We need two of these a year: the starboard cover of the fin on top of an underwater vehicle. It streamlines a metal frame, aerial stems and leads. The frame takes all aerial and tether loads; the cover sees only water and handling.

Datum: x aft and y up from the foot of the fin's leading edge, depth measured from the middle plane, where a port cover meets it. The hull's top is at y = −0.5.

- The frame reaches 10 mm deep, from x = 27 at its foot to 802, and up to y = 222.5. It has M6 threads at (241, 16.5), (511, 16.5), (160, 188.5) and (786, 144.5).
- Stems 16 mm in diameter rise at x = 252, 387, 550, 598 and 634. Their heads start at y = 243.
- A 9 mm cable leaves aft at y = 40.5.
- A tether socket on y = 186.5 widens to 60 mm diameter at x = 868 and runs on aft.
- A 10 mm foam sheet must fit beside the frame.
- A cable splice at x = 417 to 567, y = 34 to 70 reaches 21 mm deep.

With no structural load, the cover can be a light shell that follows the frame. ABS plate doesn't corrode and takes paint. Routing needs no mould, and every pocket opens toward the middle plane, so the inside is cut from one side.

The half is 28 mm deep. A 6 mm outer wall leaves 12 mm beside the frame for the 10 mm foam, and clears the splice by 1 mm. A 14 mm rim closes the front, top and back; the foot is open over the hull. Outer edges are rounded at 20 mm for the flow.

Four bosses of 26 mm diameter bear on the frame's face, so the screws clamp solid plastic and don't bend the wall. The two lower screws have flat seats for washers, the upper two are countersunk.

Notches 20 mm wide pass the stems with 2 mm on each side, and another passes the cable. The socket is wider than the 56 mm fin, so its notch goes right through the wall, with 0.7 mm of play.

The part in OpenSCAD (millimetres):

```openscad
// Starboard sail half: the port half mirrored, so that x runs forward here and the brief's places aft lie at negative x.

$fn = 192;
eps = 0.01;

SAIL_FOOT_Z = 125.5;
SAIL_TOP_Z = 368;
SAIL_HALF = 28;
SAIL_WALL = 6;
SAIL_RIM = 14;
SAIL_ROUND = 20;
SAIL_OUTLINE = [[1618, SAIL_FOOT_Z], [2440, SAIL_FOOT_Z], [2520, SAIL_TOP_Z], [1742, SAIL_TOP_Z]];
SAIL_CORNER = 22;
SAIL_BOSS_D = 26;
SAIL_SEAT_D = 13;
SAIL_SEAT = 2;
SAIL_SCREWS = [[1859, 142], [2129, 142]];
SAIL_TOP_SCREWS = [[1778, 314], [2404, 270]];
SAIL_FRAME_T = 20;
SAIL_OUTLET_Z = 166;
ANTENNAS_X = [
    1870,  // Transponder
    2005,  // GPS antenna
    2168,  // Strobe
    2216,  // Whip antenna
    2252,  // Radio mast
];
TETHER_Z = 312;
TETHER_NOSE_X = 2452;
TETHER_X = 2524;
TETHER_BOSS_D = 60;
CLEARANCE = 6.6;  // M6


// The points that round corner p, between its neighbours a and b, to radius r.
function rounded(a, p, b, r) =
    let (
        u = (a - p) / norm(a - p),
        v = (b - p) / norm(b - p),
        half = acos(u * v) / 2,
        centre = p + (u + v) / norm(u + v) * r / sin(half),
        start = p + u * r / tan(half) - centre,
        end = p + v * r / tan(half) - centre,
        sweep = 180 - 2 * half,
        steps = ceil($fn * sweep / 360)
    )
    [for (i = [0:steps])
        centre + (start * sin(sweep * (1 - i / steps)) + end * sin(sweep * i / steps)) / sin(sweep)];

// A polygon of [x, y, radius] corners; radius 0 leaves the corner sharp.
module outline(corners) {
    n = len(corners);
    points = [for (c = corners) [c[0], c[1]]];
    polygon([for (i = [0:n - 1])
        each corners[i][2] > 0
            ? rounded(points[(i + n - 1) % n], points[i], points[(i + 1) % n], corners[i][2])
            : [points[i]]]);
}

// A hole down from the origin.
module drill(d, depth, above = 2) {
    translate([0, 0, -depth])
        cylinder(d = d, h = depth + above);
}

// A clearance hole for an ISO 10642 screw, whose head then lies flush.
module countersink(d, hole, depth) {
    rim = 2.24 * d;
    rotate_extrude()
        polygon([[0, 1], [rim / 2 + 1, 1], [hole / 2, (hole - rim) / 2], [hole / 2, -depth], [0, -depth]]);
}


SAIL_ORIGIN = SAIL_OUTLINE[0];

// Hull sizes as the sail's own, from the foot of its leading edge.
function on_sail(place) = place - SAIL_ORIGIN;

function on_edge(foot, top, inset, height) =
    let (slope = (top[0] - foot[0]) / top[1])
    [foot[0] + slope * height + inset * sqrt(1 + slope * slope), height];

// The side of the sail, with its three free edges moved in by inset and its foot moved down by below.
module sail_face(inset = 0, below = 0) {
    front = on_sail(SAIL_OUTLINE[0]);
    back = on_sail(SAIL_OUTLINE[1]);
    back_top = on_sail(SAIL_OUTLINE[2]);
    front_top = on_sail(SAIL_OUTLINE[3]);
    height = front_top[1] - inset;
    corner = max(SAIL_CORNER - inset, 12);
    outline([
        [each on_edge(front, front_top, inset, -below), 0],
        [each on_edge(back, back_top, -inset, -below), 0],
        [each on_edge(back, back_top, -inset, height), corner],
        [each on_edge(front, front_top, inset, height), corner],
    ]);
}

// [diameter, x, radius] of the socket's bullet
TETHER_BOSS = [[26, TETHER_NOSE_X, 6], [TETHER_BOSS_D, TETHER_NOSE_X + 34, 50]];

// The hollow of a sail half at the depth of the frame, with the notches for the antennas and the cable.
module sail_room() {
    sail_face(SAIL_RIM, below = 20);
    for (x = ANTENNAS_X)
        translate(on_sail([x, SAIL_TOP_Z]))
            square([SAIL_FRAME_T, 3 * SAIL_RIM], center = true);
    translate(on_sail([SAIL_OUTLINE[1][0], SAIL_OUTLET_Z]))
        square([80, SAIL_FRAME_T], center = true);
}

module tether_notch() {
    side = [each TETHER_BOSS, [TETHER_BOSS_D, TETHER_X + 30, 0]];
    offset(r = 0.7)
        outline([
            for (c = side) [each on_sail([c[1], TETHER_Z + c[0] / 2]), c[2]],
            for (i = [len(side) - 1:-1:0])
                [each on_sail([side[i][1], TETHER_Z - side[i][0] / 2]), side[i][2]],
        ]);
}

// The solid sail half, its free outer edges rounded and its foot cut flat.
module sail_body() {
    difference() {
        hull()
            for (a = [0:360 / $fn:90])
                linear_extrude(SAIL_HALF - SAIL_ROUND * (1 - sin(a)))
                    offset(delta = -SAIL_ROUND * (1 - cos(a)))
                        sail_face(below = 2 * SAIL_ROUND);
        translate([-100, -100, -1])
            cube([1100, 100, SAIL_HALF + 2]);
    }
}

// Lies on its inner face.
module port_sail_half() {
    difference() {
        sail_body();
        translate([0, 0, -eps])
            linear_extrude(SAIL_FRAME_T / 2 + eps)
                sail_room();
        translate([0, 0, -eps])
            linear_extrude(SAIL_HALF - SAIL_WALL + eps)
                difference() {
                    sail_face(SAIL_RIM, below = 20);
                    for (place = [each SAIL_SCREWS, each SAIL_TOP_SCREWS])
                        translate(on_sail(place))
                            circle(d = SAIL_BOSS_D);
                }
        translate([0, 0, -eps])
            linear_extrude(SAIL_HALF + 2 * eps)
                tether_notch();
        for (place = SAIL_SCREWS)
            translate([each on_sail(place), SAIL_HALF]) {
                drill(SAIL_SEAT_D, SAIL_SEAT);
                drill(CLEARANCE, SAIL_HALF);
            }
        for (place = SAIL_TOP_SCREWS)
            translate([each on_sail(place), SAIL_HALF])
                countersink(6, CLEARANCE, SAIL_HALF);
    }
}

module starboard_sail_half() {
    mirror([1, 0, 0])
        port_sail_half();
}

starboard_sail_half();
```
